The landing skids of a crop-spraying drone are metal tubes that would scratch, ring and slide on a truck bed or a concrete pad. Each end needs a foot.

- It fits the end of a straight tube, 20 mm across, which has no holes.
- Elsewhere on the skid, metal parts reach 13 mm below the tube's axis. With the drone standing, they should clear a flat floor by at least 5 mm. Full, it puts 143 N on each foot. The tube is aluminium with a 1.5 mm wall, and runs free for 173 mm from its clamp to the foot's middle.
- The tube's end must not touch the ground.
- A hard landing puts 800 N on each foot.
- It must stay on when the drone is dragged a little, and go on by hand at whatever turn.
- Sun, mud, water and crop chemicals, 0 to 40 °C.
- 600 a year.

Since the foot may end up at any turn, I make it round. At 40 mm across it puts the tube's axis 20 mm over the floor, and the lowest metal clears by 7 mm while no weight is on it. Under the full drone the free tube bends by 143 × 173³ / (3 × 71,700 × 3754) = 0.9 mm, and the rubber gives by some 0.4 mm. That leaves about 5.7 mm. A foot 38 mm across would leave about 4.7 mm, 0.3 mm too little.

EPDM stands sun, water and most farm chemicals. The foot is pressed in a mould, round a core pin that forms the bore. That bore is 19.5 mm, half a millimetre under the tube, so the rubber holds by its own stretch without screw or glue. A drag test has to confirm the grip.

The length is 72 mm. With the tube pushed in for 67 mm, 5 mm of rubber stands past its end. If the bore ran right through, nothing would stop the tube there: a drag or a knock could push the foot further on, until the metal end is bare. So the last 5 mm of the bore narrows to 14 mm as a stop, which a step on the core pin forms. The tube is 17 mm wide inside, so its whole end bears on the rubber. The wall is 10.25 mm thick to cushion the landing. Both outer edges are bevelled by 4 mm, and six grooves, 1.5 mm deep, run round the outside.

CAD program (CadQuery, mm):

```python
"""Foot."""

import cadquery as cq

SKID_D = 20
FOOT_D, FOOT_L, FOOT_RIBS, FOOT_BORE = 40, 72, 6, SKID_D - 0.5
FOOT_STOP_D, FOOT_STOP_L = 14, 5  # the bore narrows at its outer end, and stops the tube there


def make_foot():
    """Along X from its inner end."""
    r, step = FOOT_D / 2, FOOT_L / (FOOT_RIBS + 1)
    outline = [(0, FOOT_BORE / 2), (0, r - 4), (4, r)]
    for k in range(1, FOOT_RIBS + 1):
        outline += [(k * step - 2, r), (k * step, r - 1.5), (k * step + 2, r)]
    stop = [(FOOT_L, FOOT_STOP_D / 2), (FOOT_L - FOOT_STOP_L, FOOT_STOP_D / 2), (FOOT_L - FOOT_STOP_L, FOOT_BORE / 2)]
    return (
        cq.Workplane("XZ")
        .polyline([*outline, (FOOT_L - 4, r), (FOOT_L, r - 4), *stop])
        .close()
        .revolve(360, (0, 0, 0), (1, 0, 0))
    )


result = make_foot()
```
